The table of a plate cutter is built from welded frames. Each has an upper and a lower cross tube at either end, and we need the uprights between them. Take the frame's end plane as datum. Both tubes have their outer faces in it. The lower tube is 80 mm wide with its top at 190 mm above the floor; the upper is 50 mm wide with its underside at 370 mm and its top at 480 mm. At one end of the frame a 2 mm sheet wall is welded flat to the uprights' outer faces, and it must stay inside the end plane so that frames can be bolted face to face. The worst upright carries up to 14 kN. A swung plate may also push the upper tube along the table with 5 kN on one upright. Sparks and slag fall all round. Six uprights to a frame, six frames to a machine, 1,440 a year.

At 1,440 a year the upright should be one saw cut. It is 180 mm of 70 x 50 x 5 mm hollow section in S235, square at both ends and welded to the tubes.

The 50 mm side lies along the table. Set 5 mm inside the end plane, the upright leaves room for the 2 mm wall on its outer face and still stands under 45 mm of the upper tube. Its inner wall, 5 mm thick, comes out just beyond that tube. There the head weld is laid on the wall's end and has to fill a gap of about 3 mm to the tube's rounded corner.

The weight hardly matters: 14 kN on about 1,050 mm² is 13 MPa. The knock decides. If the upright is taken as fixed only at its foot and the plate hits the upper tube at its top edge, 5 kN x 290 mm over a section modulus of 15,300 mm³ gives 95 MPa, and the welded head lowers that. S235 yields at 235 MPa. The 70 mm side gives the cross tubes a long weld. Paint is applied to the finished frame.

CAD program (CadQuery, mm):

```python
"""Table post, drawn lying along y about its own middle. In the frame it stands on end, with its 50 mm side (z here) along the table."""

import cadquery as cq

TABLE_TOP = 480
TOP_RAIL, LOW_RAIL, POST = (50, 110, 5), (80, 80, 5), (70, 50, 5)
LOW_RAIL_Z = 150
POST_LOW, POST_TOP = LOW_RAIL_Z + LOW_RAIL[1] / 2, TABLE_TOP - TOP_RAIL[1]
section = POST
length = POST_TOP - POST_LOW

width, height, wall = section
corner = 1.6 * wall

bore = (
    cq.Workplane("XY")
    .box(width - 2 * wall, length, height - 2 * wall)
    .edges("|Y")
    .fillet(corner - wall)
)
tube = (
    cq.Workplane("XY")
    .box(width, length, height)
    .edges("|Y")
    .fillet(corner)
    .cut(bore)
)

result = tube
```
